Two capacitor units stand side by side and share each phase. For an outer phase, this conductor joins their terminals and takes the supply cable on the left.

Datum: midway between the two terminals, at the height of their seats.
- The terminals are M10 studs 85 mm to the left and right. The conductor is clamped on each at 10 Nm, under a 25 mm washer.
- The cable has an M8 lug. It bolts to an upright face 218 mm to the left, with its hole 53 mm below the seats.
- Line current is 55 A, and 79 A with 30% overload and capacitance at its upper limit, all day.
- The next phase runs parallel, 70 mm away centre to centre; live parts need 12 mm of air.
- A shrunk sleeve covers all but the joints and the last 30 mm.
- Air at 0 to 45 °C, in a locked cubicle.
- 600 a year.

One solid bar serves both terminals and the cable, with no joint in between. It is 25.4 x 6.35 mm copper bar, cut, bent once on the flat, drilled and tinned to keep the contact faces good.

- The width takes the 25 mm washer. The bar runs 17 mm past the far stud, so the washer doesn't overhang that end.
- At an 11 mm hole, (25.4 - 11) x 6.35 = 91 mm² remains. 79 A gives 0.86 A/mm².
- 11 mm holes on M10 studs allow 1 mm of error in the stud spacing.
- The left end turns down 69 mm below the seats and offers the lug its upright face. The 8.4 mm hole is 16 mm from the tip, within the bare 30 mm.
- The bend's inside radius is 6.35 mm, one thickness, so the copper doesn't crack.
- The long edges are rounded to 0.8 mm, which spares the sleeve.

The model, in CadQuery:

```python
"""Short busbar."""

import cadquery as cq

M10_HOLE = 11
UNIT_PITCH = 170
BAR_W, BAR_T, BAR_R, BAR_EDGE = 25.4, 6.35, 6.35, 0.8
SHORT_REACH = 215
BAR_DROP = 69
BAR_END = UNIT_PITCH / 2 + 17
TIP_HOLE, TIP_HOLE_AT = 8.4, 16  # lug M8


def bar_section():
    """Section of a busbar."""
    return (
        cq.Sketch()
        .push([(0, BAR_T / 2)])
        .rect(BAR_W, BAR_T)
        .reset()
        .vertices()
        .fillet(BAR_EDGE)
    )


def make_bar_run(reach, end, drop):
    """A length of busbar from x = end round the bend; the bar's underside is z = 0."""
    radius = BAR_R + BAR_T / 2
    path = (
        cq.Workplane("XZ")
        .moveTo(end, BAR_T / 2)
        .lineTo(-reach + radius, BAR_T / 2)
        .tangentArcPoint((-reach, BAR_T / 2 - radius), relative=False)
        .lineTo(-reach, -drop)
    )
    return cq.Workplane("YZ", origin=(end, 0, 0)).placeSketch(bar_section()).sweep(path)


reach = SHORT_REACH

bar_holes = (
    cq.Workplane("XY")
    .rarray(UNIT_PITCH, 1, 2, 1)
    .circle(M10_HOLE / 2)
    .extrude(2 * BAR_T, both=True)
)
tip_hole = (
    cq.Workplane("YZ", origin=(-reach, 0, TIP_HOLE_AT - BAR_DROP))
    .circle(TIP_HOLE / 2)
    .extrude(BAR_T, both=True)
)

result = make_bar_run(reach, BAR_END, BAR_DROP).cut(bar_holes).cut(tip_hole)
```
